Design the last link of a small robot's left arm. Pupils screw light things to its end, up to 50 g, and the robot pushes itself up from the floor with it.

It bolts to a flat face 27 mm beyond the elbow axis, which is vertical when the arm is held out level. That face is 44 high and 21 wide. It has two M3 nuts behind it, on its centreline, 7 mm above and below the middle. The tip must be 106.7 mm from the elbow axis.

If the arm jams, the elbow servo gives 2.45 N m, and the part should survive that without a permanent bend. Screwdriver access to both screws from the tip's side, please. We make 300 robots a year.

A jammed elbow pushes the tip with 2.45 / 0.1067 = 23 N. At the mounting face, 79.7 mm back from the tip, that is 1.83 N m. An L of folded aluminium 5052-H32 carries it: a plate 25.6 mm high along the arm, and a root flange on the nuts.

The flange is weakest through its two screw holes. There 2.5 mm sheet sees 93 MPa against a yield of about 190, while 1.5 mm would see 260 and stay bent.

The plate runs 6.5 to 9 mm to one side of the centreline, so a driver reaches both screws straight from the tip. Two 3.2 mm holes near the tip take M3 screws for the pupils' things. The plate also has four 3 mm holes and a small window.

The outline is laser-cut. The two flange holes and two more in the plate lie close to the bend and are drilled after folding, so that the bend can't pull them out of shape.

The model, in build123d:

```python
"""Left forearm."""

from build123d import *

ARM_LENGTH = 210.19  # face of the shoulder horn to the tip
T = 1.5
M3_HOLE = 3.4
DISC_TOP = 4
TORSO_X = 52
HORN_X = TORSO_X + DISC_TOP
SHOULDER_OUT = 28.5
UPPER_ARM = 75
ELBOW_REACH = 27
ROLL_X = HORN_X + SHOULDER_OUT
ELBOW_X = ROLL_X + UPPER_ARM
FOREARM_Z, FOREARM_SCREW = (-11.6, 14), 7  # screws
FOREARM_Y, FOREARM_T = 9, 2.5
FOREARM_L = HORN_X + ARM_LENGTH - ELBOW_X - ELBOW_REACH
FOREARM_ROWS, FOREARM_ROOT, FOREARM_END, FOREARM_HOLE = (-4.5, 6.9), 5.2, 75.3, 3.2
FOREARM_SMALL, FOREARM_SMALL_D = [(19.5, 9.2), (44.5, 9.2), (56, 9.2), (31, -6.8)], 3
FOREARM_WINDOW, FOREARM_WINDOW_AT = (11, 6.5, 2.5), (63.5, -1.5)
SIDES = (1, -1)


def outline(*corners, mode=Mode.ADD):
    """An outline through corners (u, v) or (u, v, radius), added to the open sketch."""
    with BuildSketch(mode=Mode.PRIVATE) as shape:
        Polygon(*[c[:2] for c in corners], align=None)
        for u, v, radius in (c for c in corners if len(c) == 3):
            fillet(shape.vertices().sort_by_distance((u, v, 0))[0], radius)
    add(shape.sketch, mode=mode)


def holes(d, *places):
    with Locations(*places):
        Circle(d / 2, mode=Mode.SUBTRACT)


def fold(wall, at, toward, width, angle=90, t=T):
    """Adds a bend of one thickness's radius to the sheet on the plane wall, at the edge whose middle is at; a positive angle folds to the plane's +z.
    Gives the plane of the next wall: u along the bend, v away from its end."""
    away = wall.x_dir * toward[0] + wall.y_dir * toward[1]
    along, root = away.cross(wall.z_dir), wall.from_local_coords(at)
    centre = root + wall.z_dir * (2 * t if angle > 0 else -t)
    axis = Axis(centre, along if angle > 0 else -along)
    revolve(Plane(root + wall.z_dir * t / 2, along, away) * Face.make_rect(width, t), axis, abs(angle))
    return Plane(centre + (root - centre).rotate(axis, abs(angle)), along, wall.z_dir.rotate(axis, abs(angle)))


def folded_forearm():
    """The left forearm before the four holes beside its bend are drilled, about the middle of the face that it bolts to, 27 mm beyond the elbow axis:
    x runs to the tip, z up."""
    (low, high), root = FOREARM_Z, 2 * FOREARM_T
    plate = Plane.XZ.offset(FOREARM_Y - FOREARM_T)
    with BuildPart() as forearm:
        with BuildSketch(plate):
            outline((root, low), (FOREARM_L, low, 1.5), (FOREARM_L, high, 1.5), (root, high))
            holes(FOREARM_HOLE, *[(FOREARM_END, z) for z in FOREARM_ROWS])
            holes(FOREARM_SMALL_D, *FOREARM_SMALL)
            with Locations(FOREARM_WINDOW_AT):
                RectangleRounded(*FOREARM_WINDOW, mode=Mode.SUBTRACT)
        extrude(amount=FOREARM_T)
        fold(plate, (root, (low + high) / 2), (-1, 0), high - low, -90, FOREARM_T)
        with BuildSketch(Plane.YZ):  # root flange
            outline((root - FOREARM_Y, low), (FOREARM_Y, low, 3), (FOREARM_Y, high, 3), (root - FOREARM_Y, high))
        extrude(amount=FOREARM_T)
    return forearm.part


folded = folded_forearm()
with BuildPart() as forearm:
    add(folded)
    with Locations(Plane.XZ.offset(FOREARM_Y)), Locations(*[(FOREARM_ROOT, z) for z in FOREARM_ROWS]):
        Hole(FOREARM_HOLE / 2)
    with Locations(Plane.YZ.offset(FOREARM_T)), Locations(*[(0, s * FOREARM_SCREW) for s in SIDES]):
        Hole(M3_HOLE / 2, FOREARM_T)

result = forearm.part
```
